- Last gear and output shaft of a micro servo, in one rotating unit. Datum: its axis; z = 0 is the 3.28 diameter gear it rests on.
- Driven by an 8-tooth pinion: module 0.35, 20 degrees, shift +0.8, tip 3.80, 6.0 away, z = -0.2 to 3.65; reduction 25:8.
- A 1.4 potentiometer shaft enters from below: round to z = 1.55, then with a flat 0.4 from the axis, to z = 3.15. At mid travel the flat faces away from the pinion. It must follow without play.
- Cover: room 9.85 across, roof at z = 4.8, bore 4.88 from there to z = 6.05.
- Stops under the roof, z = 3.8 to 4.8, from radius 2.9 outward; near edges ±110 degrees from the side opposite the pinion at mid travel. Contact wanted at ±95.
- Horn above the cover: 20-tooth, 4.8 spline and 2 mm screw. Tip limit z = 8.75.
- Loads: 0.177 N m stall; at the tip, 12 N sideways or 30 N down.
- 2,000,000 a year.

With 39 N on the teeth at stall, and a spline and stop on the same piece, I injection mould it in glass-filled nylon. The wheel has 25 teeth, 3.6 thick. A recess 1.7 deep round the hub thins the section.

The stop lug stands on top of the wheel. It is 30 degrees wide, so it meets edges at 110 degrees after 95 of travel. It fills two tooth gaps that never reach the pinion. The single gate lies opposite, which brings the weld line to the lug and away from working teeth.

A 5.6 collar ends 0.15 under the roof, and the 4.8 journal runs in the cover's bore. The spline takes the last 2.6 up to the tip at z = 8.75. The screw hole is 1.7 and 4.7 deep, and leaves 0.75 of solid plastic above the shaft's pocket.

That pocket is 1.42. A ramp turns the shaft's flat into line, and two small crush ribs press on it to remove the play.

The part in FreeCAD (millimetres):

```python
"""Output gear."""

import math
import FreeCAD as App
import Part
from FreeCAD import Vector

EDGE_R = 0.5
TAB_Z = 16.5
TOWER_TOP = 26.8
DRAFT = 0.5  # degrees a side, in the horn screw's hole
DECK_Z = TAB_Z
TOWER_ROOF = 1.05
ROOT_R = 0.25
FIT = 0.1
SLIDE_FIT = 0.02
GEAR_LEAD_IN = 0.15
FINE_LEAD_IN = 0.1
WELL_DEPTH = 0.3
STAGES = [(0.2, 9, 47), (0.25, 9, 39), (0.25, 10, 37), (0.35, 8, 25)]
CENTRES = [5.5, 6, 6, 6]
PINION_SHIFTS = [0.6, 0.45, 0.75, 0.8]  # in modules; they share the tooth stress between pinion and wheel
PINION_ADDENDA, PINION_DEDENDA = [1.45, 1.38, 1.56, 1.43], [0.5, 0.52, 0.52, 0.6]  # working depths in modules; in room air the contact ratios stay over 1.1 with all play taken up
PRESSURE_ANGLE, TIP_CLEARANCE, BACKLASH = 20, 0.2, 0.1  # the last two in modules
SWELL_ALLOWANCES = [0.03, 0.03, 0, 0]  # the plain nylon wheels' teeth are moulded so much further in, and grow to their working depth in room air
WHEEL_FACES = [0.7, 0.9, 2.4, 3.6]
PAD_H = 0.15
WHEEL_GAP = 0.2
END_FLOAT = 0.15
DIMPLE_D = 1.1
DIMPLE_DEPTH = 0.15
OUTPUT_DIMPLE_R = 3.4
SHAFT_D = 4.8
SHAFT_TOP = 29.7
SPLINE_TEETH, SPLINE_ROOT_D, SPLINE_L, SPLINE_GROOVE = 20, 4.4, 2.6, 0.45  # 9 g servo horn spline, 4.8 mm x 20 teeth
HORN_HOLE_D, HORN_HOLE_DEPTH = 1.7, 4.7  # for the 2 mm horn screw, which grips over 4.2
THRUST_D, HUB_D, RECESS_D, RECESS_DEPTH = 5.6, 3.2, 5.6, 1.7
POCKET_DEPTH, POCKET_ROUND_L, KEY_RAMP = 3.3, 1.7, 0.3  # for the potentiometer's shaft, which stays short of ramp and floor
KEY_RIB_R, KEY_RIB_PITCH, KEY_CRUSH = 0.1, 0.6, 0.045  # two crush ribs take the play off the shaft's flat, in the widest pocket too
LUG_R = 4.7
LUG_ANGLE = 30
POT_SHAFT_D = 1.4
POT_FLAT = 1.1
TOWER_CEILING = TOWER_TOP - TOWER_ROOF
WELL_Z = DECK_Z - WELL_DEPTH
WHEEL_Z = [WELL_Z + PAD_H + k * WHEEL_GAP + sum(WHEEL_FACES[:k]) for k in range(4)]
FLAT_X = POT_FLAT - POT_SHAFT_D / 2
OUTPUT_GATES = [(-OUTPUT_DIMPLE_R, 0)]
Z_AXIS = Vector(0, 0, 1)


def profile(*points):
    """A face in the XZ plane, from the (x, z) of its corners."""
    corners = [Vector(x, 0, z) for x, z in points]
    return Part.Face(Part.makePolygon(corners + corners[:1]))


def bore(d, depth, lead_in, draft=0):
    """The room of a hole from z = 0 upward, with a chamfer at its mouth."""
    far_r = d / 2 - depth * math.tan(math.radians(draft))
    section = profile((0, 0), (d / 2 + lead_in, 0), (d / 2, lead_in), (far_r, depth), (0, depth))
    return section.revolve(Vector(), Z_AXIS, 360)


def crush_rib(r, length):
    """A round rib that hangs down from z = 0 and runs out in a lead-in over its last third."""
    section = profile((0, 0), (0, -length), (r / 10, -length), (r, -2 * length / 3), (r, 0))
    return section.revolve(Vector(), Z_AXIS, 360)


def dimple(d):
    """The room of a gate's dimple in a face at z = 0 that looks down."""
    return Part.makeCone(d / 2, d / 2 - DIMPLE_DEPTH, DIMPLE_DEPTH)


def polar(r, degrees):
    return Vector(r * math.cos(math.radians(degrees)), r * math.sin(math.radians(degrees)), 0)


def involute(angle):
    return math.tan(angle) - angle


def base_radius(module, count):
    return module * count / 2 * math.cos(math.radians(PRESSURE_ANGLE))


def teeth(module, count, shift, radii, first):
    """An involute spur gear with a tooth at the angle first. The flanks work from foot to tip, and one full fillet joins each pair of feet."""
    root_r, foot_r, tip_r = radii
    pressure, base_r = math.radians(PRESSURE_ANGLE), base_radius(module, count)
    thickness = module * (math.pi / 2 + 2 * shift * math.tan(pressure) - BACKLASH / 2)

    def half_angle(r):
        return math.degrees(thickness / (module * count) + involute(pressure) - involute(math.acos(base_r / r)))

    step, edges = 360 / count, []
    half_gap = step / 2 - half_angle(foot_r)
    lean = half_gap + math.degrees(math.acos(base_r / foot_r))
    handle = 4 / 3 * (polar(foot_r, half_gap).x - root_r) / math.cos(math.radians(lean))
    flank = [foot_r + (tip_r - foot_r) * share for share in (0, 0.03, 0.12, 0.3, 0.6, 1)]
    for middle in (first + k * step for k in range(count)):
        flanks = []
        for side in (-1, 1):
            curve = Part.BSplineCurve()
            curve.interpolate([polar(r, middle + side * half_angle(r)) for r in flank])
            flanks.append(curve.toShape())
        crest = Part.Arc(*(polar(tip_r, middle + side * half_angle(tip_r)) for side in (-1, 0, 1)))
        gap = middle + step / 2
        feet = [polar(foot_r, gap + side * half_gap) for side in (-1, 1)]
        inward = [polar(-handle, gap + side * lean) for side in (-1, 1)]
        fillet = Part.BezierCurve()
        fillet.setPoles([feet[0], feet[0] + inward[0], feet[1] + inward[1], feet[1]])
        edges += [flanks[0], crest.toShape(), flanks[1], fillet.toShape()]
    return Part.Face(Part.Wire(edges))


def working_angle(stage):
    module, pinion, wheel = STAGES[stage]
    return math.acos(base_radius(module, pinion + wheel) / CENTRES[stage])


def mesh_radii(stage):
    """Root, foot and tip radius of a stage's pinion, and of its wheel. A flank's foot is where the mate's tip first meets it."""
    module, pinion, wheel = STAGES[stage]
    centres = CENTRES[stage]
    bases = [base_radius(module, count) for count in (pinion, wheel)]
    tips = [module * (pinion / 2 + PINION_ADDENDA[stage]), centres - module * (pinion / 2 - PINION_DEDENDA[stage])]
    rolls = [centres * math.sin(working_angle(stage)) - math.sqrt(tip ** 2 - base ** 2) for tip, base in zip(tips, bases)]
    return [(centres - tips[mate] - TIP_CLEARANCE * module, math.hypot(bases[own], max(rolls[mate], 0)), tips[own]) for own, mate in ((0, 1), (1, 0))]


def wheel_plan(stage, toward):
    """The wheel of a stage, shifted to suit its centres and its swelling, with a gap toward its pinion."""
    module, pinion, count = STAGES[stage]
    pressure = math.radians(PRESSURE_ANGLE)
    shift = (involute(working_angle(stage)) - involute(pressure)) * (pinion + count) / (2 * math.tan(pressure)) - PINION_SHIFTS[stage]
    allowance = SWELL_ALLOWANCES[stage]
    return teeth(module, count, shift - allowance / module, [r - allowance for r in mesh_radii(stage)[1]], toward + 180 / count)


def circles_at(shape, z):
    """The round edges of a shape at height z."""
    return [e for e in shape.Edges if isinstance(e.Curve, Part.Circle) and abs(e.CenterOfMass.z - z) < FIT]


face, thrust, tip = WHEEL_FACES[3], TOWER_CEILING - END_FLOAT - WHEEL_Z[3], SHAFT_TOP - WHEEL_Z[3]

# Wheel, cored from below round its hub
gear = wheel_plan(3, 180).extrude(Vector(0, 0, face))
gear = gear.cut(Part.makeCone(RECESS_D / 2, RECESS_D / 2 - FINE_LEAD_IN, RECESS_DEPTH))
gear = gear.fuse(Part.makeCone(HUB_D / 2 - FINE_LEAD_IN, HUB_D / 2, RECESS_DEPTH)).removeSplitter()
gear = gear.makeFillet(EDGE_R, circles_at(gear, RECESS_DEPTH))

# Thrust collar and shaft
gear = gear.fuse(Part.makeCylinder(THRUST_D / 2, thrust - face, Vector(0, 0, face)))
gear = gear.fuse(Part.makeCylinder(SHAFT_D / 2, tip - face, Vector(0, 0, face))).removeSplitter()
gear = gear.makeFillet(ROOT_R, [max(circles_at(gear, face), key=lambda e: e.Length)])
gear = gear.makeFillet(EDGE_R, [max(gear.Edges, key=lambda e: e.CenterOfMass.z)])

# Stop lug, on two filled tooth gaps that never reach the pinion
lug_inner_r, lug_step_z = RECESS_D / 2 + EDGE_R, RECESS_DEPTH + EDGE_R
lug = profile(
    (lug_inner_r, 0), (LUG_R, 0), (LUG_R, thrust),
    (SHAFT_D / 2, thrust), (SHAFT_D / 2, lug_step_z), (lug_inner_r, lug_step_z),
).revolve(Vector(), Z_AXIS, LUG_ANGLE)
lug.rotate(Vector(), Z_AXIS, -LUG_ANGLE / 2)
gear = gear.fuse(lug).removeSplitter()

# Horn spline and the horn screw's hole
root, crest = SPLINE_ROOT_D / 2, SHAFT_D / 2
corners = [Vector(x, y, tip - SPLINE_L) for x, y in (
    (root, -SPLINE_GROOVE / 6), (crest, -SPLINE_GROOVE / 2), (crest + FIT, -SPLINE_GROOVE / 2),
    (crest + FIT, SPLINE_GROOVE / 2), (crest, SPLINE_GROOVE / 2), (root, SPLINE_GROOVE / 6),
)]
groove = Part.Face(Part.makePolygon(corners + corners[:1])).extrude(Vector(0, 0, SPLINE_L))
grooves = []
for k in range(SPLINE_TEETH):
    turned = groove.copy()
    turned.rotate(Vector(), Z_AXIS, (k + 0.5) * 360 / SPLINE_TEETH)
    grooves.append(turned)
gear = gear.cut(grooves)
horn_hole = bore(HORN_HOLE_D, HORN_HOLE_DEPTH, FINE_LEAD_IN, DRAFT)
horn_hole.rotate(Vector(), Vector(1, 0, 0), 180)
horn_hole.translate(Vector(0, 0, tip))
gear = gear.cut(horn_hole)

# Pocket that slides over the potentiometer's shaft; a ramp turns the shaft's flat onto the key
gear = gear.cut(bore(POT_SHAFT_D + SLIDE_FIT, POCKET_DEPTH, GEAR_LEAD_IN))
wall, key = (POT_SHAFT_D + SLIDE_FIT) / 2 + FINE_LEAD_IN, FLAT_X + SLIDE_FIT
key_plan = profile((wall, POCKET_ROUND_L - FINE_LEAD_IN), (wall, POCKET_DEPTH), (key, POCKET_DEPTH), (key, POCKET_ROUND_L + KEY_RAMP))
key_plan.translate(Vector(0, -wall, 0))
gear = gear.fuse(key_plan.extrude(Vector(0, 2 * wall, 0))).removeSplitter()
for side in (1, -1):
    rib = crush_rib(KEY_RIB_R, POCKET_DEPTH - POCKET_ROUND_L - KEY_RAMP)
    rib.translate(Vector(FLAT_X - KEY_CRUSH + KEY_RIB_R, side * KEY_RIB_PITCH / 2, POCKET_DEPTH))
    gear = gear.fuse(rib).removeSplitter()
for x, y in OUTPUT_GATES:
    dish = dimple(DIMPLE_D)
    dish.translate(Vector(x, y, 0))
    gear = gear.cut(dish)

result = gear
Part.show(result)
```
